On the front end of a small motor's stator, something must keep the copper off the steel and hold the coils in shape while they are wound: 12 teeth, 2.8 mm wide, between a 25.6 mm bore and slot floors at a radius of about 19.3 mm, each with 76 turns of 0.335 mm wire whose ends build up 2.8 mm. The winding may reach 110 °C, on a 36 V supply, and paper liners insulate the slots. Around it the housing's bore is 40.8 mm, a fixed plate lies 4.5 mm in front of the steel, the rotor is 25 mm across, and 1,500 motors are built a year.

Twelve beds, inner stops and an outer wall in one thin part call for moulding. PBT with 30% glass stands the winding's heat and is flame-rated, and one small tool serves the volume.

The beds are 0.8 mm thick and follow the steel's teeth, so a slot liner can run straight through both. On the inside, horns 2.2 mm high keep the wire out of the rotor's gap; the 25.8 mm bore sets them at least 0.1 mm back from the steel. On the outside, a wall 3.6 mm high matches the bed plus the 2.8 mm end turns.

The wall is 40.6 mm across, only 0.1 mm a side from the housing, so a parting line or gate must not stand out there. The mould therefore parts at the wall's free end, where 0.9 mm remains to the plate for the gate's mark. Flash at that rim would still point at the housing, so the tool must hold it to 0.05 mm. With no undercuts, it needs no slides. All its upright faces have 0.5° of draft. Left straight, the beds and horns, up to 3 mm high, would drag on the mould's core; instead they narrow toward the free end by up to 0.03 mm a side, which keeps the liners' way clear.

The part in FreeCAD (millimetres):

```python
"""Stator insulator."""

from math import cos, radians, sin, tan
import FreeCAD as App
import Part
from FreeCAD import Vector

SLOTS = 12
STATOR_BORE = 25.6
TOOTH_W, TOOTH_ROOT_R, TOOTH_NECK_R, SHOE_R, SLOT_BACK_R, SLOT_MOUTH, SLOT_CORNER = 2.8, 19.2, 13.8, 13.5, 19.35, 2, 0.3
INSULATOR_D, INSULATOR_BORE, INSULATOR_T, HORN_H, WALL_BORE, INSULATOR_DRAFT = 40.6, 25.8, 0.8, 2.2, 38.8, 0.5
END_TURN = 2.8
WALL_H = INSULATOR_T + END_TURN

Z = Vector(0, 0, 1)


def slot_corners():
    """A stator slot about +x, between the teeth at -15 and 15 degrees: (x, y, corner radius)."""
    turn = App.Rotation(Z, -180 / SLOTS)
    neck, root = [turn.multVec(Vector(r, TOOTH_W / 2, 0)) for r in (TOOTH_NECK_R, TOOTH_ROOT_R)]
    half = [(STATOR_BORE / 2 - 1, -SLOT_MOUTH / 2, 0), (SHOE_R, -SLOT_MOUTH / 2, 0), (neck.x, neck.y, SLOT_CORNER), (root.x, root.y, SLOT_CORNER)]
    return half + [(SLOT_BACK_R, 0, 0)] + [(x, -y, r) for x, y, r in half[::-1]]


def slot_outline(z, grow):
    """The slot's outline at height z, with every side moved out by grow."""
    corners = slot_corners()
    points = [Vector(x, y, z) for x, y, r in corners]
    count = len(points)
    bends = []
    for k, corner in enumerate(points):
        r = corners[k][2]
        # Outward normals of the sides before and after the corner
        n1 = (corner - points[k - 1]).cross(Z).normalize()
        n2 = (points[(k + 1) % count] - corner).cross(Z).normalize()
        miter = (n1 + n2) * (1 / (1 + n1.dot(n2)))
        if r:
            centre = corner - miter * r
            middle = (n1 + n2).normalize()
            bends.append([centre + n * (r + grow) for n in (n1, middle, n2)])
        else:
            bends.append([corner + miter * grow])
    edges = []
    for k, bend in enumerate(bends):
        if len(bend) == 3:
            edges.append(Part.Arc(*bend).toShape())
        edges.append(Part.LineSegment(bend[-1], bends[(k + 1) % count][0]).toShape())
    return Part.Wire(edges)


def horn_outline(z, flat_r):
    """A polygon with one flat across each tooth."""
    corner_r = flat_r / cos(radians(180 / SLOTS))
    angles = [radians((k + 0.5) * 360 / SLOTS) for k in range(SLOTS)]
    points = [Vector(corner_r * cos(a), corner_r * sin(a), z) for a in angles]
    return Part.makePolygon(points + points[:1])


lean = tan(radians(INSULATOR_DRAFT))

wall = Part.makeCone(INSULATOR_D / 2 - lean * WALL_H, INSULATOR_D / 2, WALL_H)
wall = wall.cut(Part.makeCone(WALL_BORE / 2, WALL_BORE / 2 + lean * WALL_H, WALL_H))

bed = Part.makeCylinder((INSULATOR_D + WALL_BORE) / 4, INSULATOR_T)
# The mould's core leaves by the free end, so horns and beds narrow that way
horns = Part.makeLoft([horn_outline(INSULATOR_T + z, TOOTH_NECK_R - lean * z) for z in (0, HORN_H)], True, True)
bed = bed.fuse(horns).removeSplitter()
bed = bed.cut(Part.makeCone(INSULATOR_BORE / 2, INSULATOR_BORE / 2 + lean * WALL_H, WALL_H))

slot = Part.makeLoft([slot_outline(z, lean * z) for z in (0, WALL_H)], True, True)
for k in range(SLOTS):
    bed = bed.cut(slot.rotated(Vector(0, 0, 0), Z, (k + 0.5) * 360 / SLOTS))

result = bed.fuse(wall).removeSplitter()
Part.show(result)
```
